A one-piece roller bearing ring takes its rollers through a radial hole. Once they are in, the hole has to be closed for good running but must open again for repair. All radii are from the bearing's axis.

- The ring lies between radius 44 and 55. Outside it is the host's bore, with no gap to speak of.
- The hole is 8 mm, with a 90 degree countersink that starts at radius 53.8.
- Rollers 5 mm thick run at radius 43.25, crossed at 45 degrees in a 90 degree track, loaded up to 560 N. None may strike an edge at the hole.
- A 3 mm pin, parallel to the bearing's axis, crosses the hole at radius 50.
- Grease must stay in.
- One per bearing, 2,000 a year.

The plug continues the ring's track but can't match it to a micrometre, so it is made to stay out of the way. Its two flanks lie 0.1 mm behind the ring's. Rollers then cross it unloaded, and tolerances in hole and head never push an edge of the plug into their path. The ring's own edges at the hole do stand 0.1 mm proud of the plug, and they are drawn sharp, so a roller can strike one as it leaves the plug. The ring's designer is asked to round these edges to a radius of 5 mm, so that each flank falls 0.1 mm over its last 1 mm before the hole, and to have them polished before the rollers go in. A roller then meets a slope of 9 degrees. At a sharp edge it is 16, and a rounding of only 0.3 mm would leave 15.

It is turned from 100Cr6 with a 7.99 mm body, and its end is hardened and ground along the track's arc. A 45 degree head stops it in the countersink and so fixes its depth. The head ends at radius 54.7, 0.3 mm under the ring's outside, and the inner end at 44.1, just short of the ring's bore.

The cross hole is 3 H7 and takes an h8 pin, which slides and still sets the plug's angle; the plate screwed on behind the ring keeps it in. The hole is reamed through the ring's own pin hole, with the plug seated and before the rollers go in, so that the two line up. A 2.98 mm hole would hold the pin too tight for repair. A press of 0.02 mm on a 3 mm pin gives about 500 N/mm²; over 75 mm² and with a friction of 0.1, drawing the pin would take nearly 4 kN, about 530 N/mm² in the pin itself, which a soft steel pin won't stand. For repair the pin comes out first, by the 4 mm that stand out of the ring, and then the plug. About 1.5 mm of metal remains between the cross hole and the track.

An M3 thread in the head takes a handle for setting and pulling. Its drill runs out into the pin's hole. Sealant round the body keeps the grease in.

The model, in CadQuery:

```python
"""Hollow 25 filling plug. Here z is the radius from the bearing's axis, and that axis is x."""

import math
import cadquery as cq

EDGE = 0.3  # usual chamfer
PITCH = {2: 0.4, 2.5: 0.45, 3: 0.5, 4: 0.7, 5: 0.8, 6: 1, 8: 1.25}  # ISO metric coarse
DRILL_POINT = 140
ROLLER_PLAY = 0.01  # graded rollers take it up to a light preload
GROUND_FIT = 0.01  # play of a ground pilot or filling plug
PLUG_SEAT, PLUG_SUNK = 1.2, 0.3  # countersink that stops a filling plug; its head under the ring's outside
RELIEF_DEPTH = 0.2  # grinding relief at the root of a track
PLUG_RELIEF = 1  # its width in a filling plug, where it is milled
PLUG_SET_BACK = 0.1  # a plug's flanks lie behind the ring's, so that it never stands in the rollers' way

# Hollow unit, size 25
body_d = 110  # h7, for the host's bore
track_d, roller, gap = 86.5, 5, 1.5
fill_d, puller, pin_circle, pin_d = 8, 3, 100, 3

depth = (roller + ROLLER_PLAY) / math.sqrt(2)  # from a roller's middle to the root
plug_depth = depth + PLUG_SET_BACK * math.sqrt(2)  # and to the root in a filling plug

# Radii between which the filling plug lies
inner, outer = (track_d + gap) / 2 + 0.1, body_d / 2 - PLUG_SUNK

d, seat_r = fill_d - GROUND_FIT, body_d / 2 - PLUG_SEAT
head_d = fill_d + 2 * (outer - 0.2 - seat_r)
plug = (
    cq.Workplane("XZ")
    .polyline([
        (0, inner),
        (d / 2 - EDGE, inner),
        (d / 2, inner + EDGE),
        (d / 2, seat_r - GROUND_FIT / 2),
        (head_d / 2, outer - 0.2),
        (head_d / 2, outer),
        (0, outer),
    ])
    .close()
    .revolve(360, (0, 0, 0), (0, 1, 0))
)

# the track and its relief
section = cq.Workplane("XZ", origin=(0, 0, track_d / 2))
axis = (0, -track_d / 2, 0), (1, -track_d / 2, 0)
relief = depth + RELIEF_DEPTH
plug = plug.cut(section.polygon(4, 2 * plug_depth).revolve(360, *axis))
plug = plug.cut(section.center(0, relief / 2).rect(PLUG_RELIEF, relief).revolve(
    360, (0, -track_d / 2 - relief / 2, 0), (1, -track_d / 2 - relief / 2, 0)
))

# The thread for the handle that sets and draws a plug; its drill runs out in the pin's hole
thread_end = (pin_circle + pin_d) / 2 + 0.3
drill_r = (puller - PITCH[puller]) / 2
drill_end = thread_end - 2 * PITCH[puller]
point = drill_r / math.tan(math.radians(DRILL_POINT / 2))
edge = 0.1  # chamfer at the mouth
puller_hole = (
    cq.Workplane("XZ")
    .polyline([
        (0, outer),
        (puller / 2 + edge, outer),
        (puller / 2, outer - edge),
        (puller / 2, thread_end),
        (drill_r, thread_end),
        (drill_r, drill_end),
        (0, drill_end - point),
    ])
    .close()
    .revolve(360, (0, 0, 0), (0, 1, 0))
)
plug = plug.cut(puller_hole)

# H7, reamed through the ring's pin hole: the h8 pin slides, and can be drawn
pin_hole = cq.Workplane("YZ", origin=(0, 0, pin_circle / 2)).circle(pin_d / 2).extrude(fill_d, both=True)

result = plug.cut(pin_hole)
```
